Lid of a greased gear case that turns at 40 rpm under the glass of a cooking pot's cover. It keeps condensate out and holds the upper ends of two spindles.

Datum: seating ledge in the case, on the axis of rotation; z up, mm.

- The case's rim surrounds the part: bore 161, rim top z 1.5. Six M3 threads in the ledge at radius 75.5, from 30° in steps of 60°.
- A fixed hub of 74 diameter passes through the middle. A lip seal 74 × 80 × 3 runs on it and can only be fitted from below. The hub's top is at z 4; on it lies the glass's gasket, which bulges to about 77 diameter when squeezed.
- Two spindles at radius 56, at 0° and 180°, in flanged bushes of 8 outside diameter, 3 deep, also from below.
- Glass above: underside at z 6 out to radius 48, falling to z 3.2 at radius 80. Keep 1 clear.
- Steam, salt, acid sauces.
- 600 a year.

The glass falls toward the edge, so the top can't be flat: at 4 mm high it would strike the glass near radius 80. It is flat to radius 62 and then a cone down to the rim at z 1.5. That keeps about 1.5 mm below the glass, and condensate runs off the cone.

Everything but the holes is round, so I turn it from hollow 6061-T6 bar and hard anodise it against salt and acid.

The seal's 80 mm seat is 3 mm deep from below and ends at a ledge with a 78 mm bore. The seal is pressed in against that ledge, which stays 2 mm clear of the hub. The bush holes are blind, with 1 mm of metal left over them, so no water reaches the spindles from above.

Six countersunk M3 screws sit in the cone. The outside has 0.05 mm of play in the case's rim, where silicone seals the joint.

CAD program (build123d, mm):

```python
"""Carrier cover. The carrier is the gear case; its seating ledge, z 0 in the brief, is at z 12 here. Bedded in silicone in the carrier's rim; condensate runs off its cone. Its gear seal is pressed in from below, against the ledge."""

from math import acos, cos, radians, sin, tan
from build123d import *

COUNTERSINK = {3: 6.8, 4: 9}
M3_CLEAR = 3.4
MODULE = 1
SUN_TEETH = 78
PLANET_TEETH = 34
ORBIT = MODULE * (SUN_TEETH + PLANET_TEETH) / 2
GEAR_SEAL = (74, 80, 3)
CARRIER_TOP = 13.5
COVER_R = 80.5
COVER_LOW = 12
COVER_TOP = 16
COVER_FLAT = 62
COVER_SCREW_R = 75.5
COVER_SCREW_Z = 14
COVER_BORE = 78  # of the ledge over the upper gear seal; it clears the squeezed gasket
SPINDLE_FLATS = 6
UPPER_BUSH = 3
X, Y, Z = Vector(1, 0, 0), Vector(0, 1, 0), Vector(0, 0, 1)
CUT = Mode.SUBTRACT


def polar(r, angle):
    return r * cos(radians(angle)), r * sin(radians(angle))


def outline(*corners):
    """A sketch from its corners (u, v); a third number rounds the corner to that radius."""
    points, ends, edges = [Vector(*c[:2]) for c in corners], [], []
    for k, corner in enumerate(corners):
        here = points[k]
        a, b = (points[k - 1] - here).normalized(), (points[(k + 1) % len(points)] - here).normalized()
        radius, half = corner[2] if len(corner) > 2 else 0, acos(max(-1, min(1, a.dot(b)))) / 2
        ends.append((here + a * radius / tan(half), here + b * radius / tan(half)))
        if radius:
            edges.append(Edge.make_three_point_arc(ends[k][0], here + (a + b).normalized() * (radius / sin(half) - radius), ends[k][1]))
    edges += [Edge.make_line(ends[k - 1][1], ends[k][0]) for k in range(len(ends)) if (ends[k - 1][1] - ends[k][0]).length > 1e-6]
    face = Face(Wire.combine(edges)[0])
    return face if face.normal_at().Z > 0 else -face


def prism(sketch, axis, a, b, mode=Mode.ADD):
    """Extrudes a sketch along an axis from a to b. Its u, v are y, z along x; x, z along y; x, y along z."""
    plane = {"x": Plane.YZ.offset(a), "y": Plane.XZ.offset(-a), "z": Plane.XY.offset(a)}[axis]
    faces = [plane * face for one in (sketch if isinstance(sketch, list) else [sketch]) for face in one.faces()]
    return extrude(faces, amount=b - a, dir={"x": X, "y": Y, "z": Z}[axis], mode=mode)


def rounds(d, axis, a, b, places=((0, 0),), mode=Mode.ADD):
    prism([Pos(u, v) * Face(Wire.make_circle(d / 2)) for u, v in places], axis, a, b, mode)


def holes(d, axis, a, b, places=((0, 0),)):
    rounds(d, axis, a, b, places, CUT)


def turned(*corners, at=(0, 0), mode=Mode.ADD):
    """Revolves a half section (radius, z) about an upright axis."""
    revolve(Pos(*at) * (Plane.XZ * outline(*corners)), Axis((*at, 0), (0, 0, 1)), mode=mode)


SPINDLES = [(-ORBIT, 0), (ORBIT, 0)]
COVER_SCREWS = [polar(COVER_SCREW_R, turn) for turn in range(30, 360, 60)]


def cover_section():
    r, bore, seat, ledge = COVER_R - 0.05, COVER_BORE / 2, GEAR_SEAL[1] / 2, COVER_LOW + GEAR_SEAL[2]
    return [(seat + 0.3, COVER_LOW), (r - 0.3, COVER_LOW), (r, COVER_LOW + 0.3), (r, CARRIER_TOP), (COVER_FLAT, COVER_TOP), (bore, COVER_TOP), (bore, ledge), (seat, ledge), (seat, COVER_LOW + 0.3)]


with BuildPart() as part:
    turned(*cover_section())
    holes(SPINDLE_FLATS + 2, "z", COVER_LOW, COVER_LOW + UPPER_BUSH, SPINDLES)
    with Locations(*((x, y, COVER_TOP) for x, y in COVER_SCREWS)):
        CounterSinkHole(M3_CLEAR / 2, COUNTERSINK[3] / 2 + COVER_TOP - COVER_SCREW_Z, COVER_TOP - COVER_LOW, 90)

result = part.part
```
